A turning spit with its meat stands on a short vertical shaft, and this part carries that shaft's bearings. 1,500 a year.

Heights are from the top of the sheet bridge on which it stands, on the shaft's axis.
- Load: 305 N down (290 N of meat, 15 N of spit, disc and hub), plus a knife's 50 N sideways on the spit.
- Bearings: two sealed 6003 (17 × 35 × 10 mm), stacked, lowest face at 20.5. The shaft's shoulder rests on the upper inner ring; above it the shaft is 20 mm thick.
- The shaft is pressed in from above while a sleeve supports the inner rings from below.
- Bridge: 1.5 mm thick, 30 mm hole. Below it hangs a gear motor, whose four M4 screws come up through the bridge on a 70 mm circle and stand 7.5 mm proud.
- A deck opening 86 mm wide surrounds the shaft from height 39.5 upward; a turning cap closes it at 57.5.
- Fat drips on the cap, so nothing should invite it into the bearings.

I make it open at the bottom and nearly closed at the top. The bearings then slide in from below, a sleeve can reach their inner rings, and any fat that gets under the cap meets a roof with only a 30 mm hole for the 20 mm shaft.

It is turned from aluminium 6061-T6 bar. Both bearings share one 35.02 mm bore cut in a single chucking, so they cannot be out of line. They stand on a circlip in a 37 mm groove just below 20.5. The groove's shoulder is about 1 mm deep, so 305 N on roughly 113 mm² is 2.7 MPa. The roof leaves 0.3 mm above the stack.

The neck is 48 mm across, which keeps 5.5 mm of wall behind the groove and passes easily through the deck. It ends at 45, below the cap. The flange is 78 mm across and 10 mm thick, with four holes tapped M4 right through. The motor's screws thus clamp motor, bridge and housing together.

The part in FreeCAD (millimetres):

```python
"""Bearing housing. Open below: the bearings slide in and stand on a circlip, and a sleeve backs their inner rings while the shaft is pressed in."""

from math import sqrt
import FreeCAD as App
import Part
from FreeCAD import Vector

HEAVY = 1.5
BRIDGE_Z = 120
BEARING_Z = 142
RING_D = 37
RING_T = 1.5
BEARING_D = 35
BEARING_W = 10
HOUSING_SEAT = BEARING_D + 0.02
HOUSING_D, HOUSING_FLANGE, HOUSING_NECK, HOUSING_BORE, HOUSING_H, MOTOR_PCD = 78, 10, 48, 30, 45, 70
MOTOR_HOLES = [(x * MOTOR_PCD / sqrt(8), y * MOTOR_PCD / sqrt(8)) for x in (-1, 1) for y in (-1, 1)]

HOUSING_FLOOR = BEARING_Z - BRIDGE_Z - HEAVY
HOUSING_ROOF = HOUSING_FLOOR + 2 * BEARING_W + 0.3
HOUSING = [(HOUSING_NECK / 2 - 1, HOUSING_H), (HOUSING_NECK / 2, HOUSING_H - 1), (HOUSING_NECK / 2, HOUSING_FLANGE), (HOUSING_D / 2, HOUSING_FLANGE), (HOUSING_D / 2, 0)]
HOUSING_INSIDE = [(BEARING_D / 2 + 0.5, 0), (HOUSING_SEAT / 2, 1), (HOUSING_SEAT / 2, HOUSING_ROOF), (HOUSING_BORE / 2, HOUSING_ROOF), (HOUSING_BORE / 2, HOUSING_H)]

points = [Vector(r, 0, z) for r, z in HOUSING + HOUSING_INSIDE]
profile = Part.Face(Part.makePolygon(points + points[:1]))
housing = profile.revolve(Vector(0, 0, 0), Vector(0, 0, 1), 360)
ring_seat = Part.makeCylinder(RING_D / 2, RING_T + 0.1, Vector(0, 0, HOUSING_FLOOR - RING_T))
motor_holes = [Part.makeCylinder(4 / 2, HOUSING_FLANGE, Vector(x, y, 0)) for x, y in MOTOR_HOLES]

result = housing.cut([ring_seat] + motor_holes)
Part.show(result)
```
